A floor robot shows its Wi-Fi state by a small lamp on a circuit board under the top panel. This part brings the light up to the surface.

Heights are from the top of the inner deck, plan positions from the lamp's axis.
- Panel: underside at 2.8 mm, top at 5.0 mm. Its window is a fan of 4.4 mm radius and 76° spread that opens forward; the fan's centre lies 2.5 mm behind the lamp.
- Deck: 2 mm thick, with a 3.6 mm hole over the lamp.
- Board: surface at −4.5 mm. Keep 1.2 mm above it free for the lamp.
- The panel snaps on from above, after this part is in place.
- The surface should look dark when the lamp is off, lie flush, and stand a fingertip's push.
- 100,000 a year.

The light has to turn from a round hole into a fan, and nothing may fall in or out. One piece of smoked polycarbonate, injection moulded, does this: it looks dark unlit, passes enough light and is tough under a finger.

The top is a fan of 4.3 mm radius, 0.1 mm clear of its window all round and flush at 5.0 mm. Under it a block of 8 × 6 mm fills the 2.8 mm between deck and panel. It is wider than both openings, so the panel traps the part without glue or screw, and a push goes into the deck.

A 3.2 mm stem passes the deck's hole with 0.2 mm to spare on each side. It ends 1.6 mm above the board, close to the lamp but clear of it. Each step is under 3 mm high, so the sides need no draft.

The part in FreeCAD (millimetres):

```python
"""Light guide. The deck's top is z = 73, the lamp's axis stands at x = 0, y = 69, and y points forward."""

import math
import FreeCAD as App
import Part
from FreeCAD import Vector

SKIN = 2.2
TOP = 78
LAMP_Y, LAMP_R, LAMP_ANGLE = 66.5, 4.3, 76  # the Wi-Fi lamp's fan: tip, radius, spread
DECK = 73
PANEL_UNDER = TOP - SKIN
KEY_BOARD_TOP = 68.5


def tan(degrees):
    return math.tan(math.radians(degrees))


def polar(r, degrees, about=Vector(0, 0, 0)):
    return about + Vector(r * math.cos(math.radians(degrees)), r * math.sin(math.radians(degrees)), 0)


def prism(face, z0, z1):
    """The face at z0, drawn to z1; up to 3 mm it needs no draft."""
    return face.translated(Vector(0, 0, z0)).extrude(Vector(0, 0, z1 - z0))


def block(x0, x1, y0, y1, z0, z1, r):
    height = abs(z1 - z0)
    box = Part.makeBox(x1 - x0, y1 - y0, height, Vector(x0, y0, min(z0, z1)))
    return box.makeFillet(r, [e for e in box.Edges if e.BoundBox.ZLength > height / 2])


def post(x, y, d, z0, z1):
    """A round post, d across, from its root z0 to its tip z1."""
    return Part.makeCylinder(d / 2, abs(z1 - z0), Vector(x, y, min(z0, z1)))


def lamp_fan():
    tip, r = Vector(0, LAMP_Y, 0), 0.4
    half = LAMP_ANGLE / 2
    right, left = 90 - half, 90 + half
    start = r / tan(half)  # where the tip's rounding meets the sides
    nose = tip + Vector(0, r / math.sin(math.radians(half)) - r, 0)
    a, b = polar(start, right, tip), polar(LAMP_R, right, tip)
    c, d = polar(LAMP_R, left, tip), polar(start, left, tip)
    return Part.Face(Part.Wire([
        Part.LineSegment(a, b).toShape(),
        Part.Arc(b, polar(LAMP_R, 90, tip), c).toShape(),
        Part.LineSegment(c, d).toShape(),
        Part.Arc(d, nose, a).toShape(),
    ]))


guide = prism(lamp_fan(), PANEL_UNDER, TOP)
guide = guide.fuse(block(-4, 4, LAMP_Y - 1, LAMP_Y + 5, PANEL_UNDER, DECK, 1))
guide = guide.fuse(post(0, LAMP_Y + 2.5, 3.2, DECK, KEY_BOARD_TOP + 1.6))  # reaches down to the lamp

result = guide.removeSplitter()
Part.show(result)
```
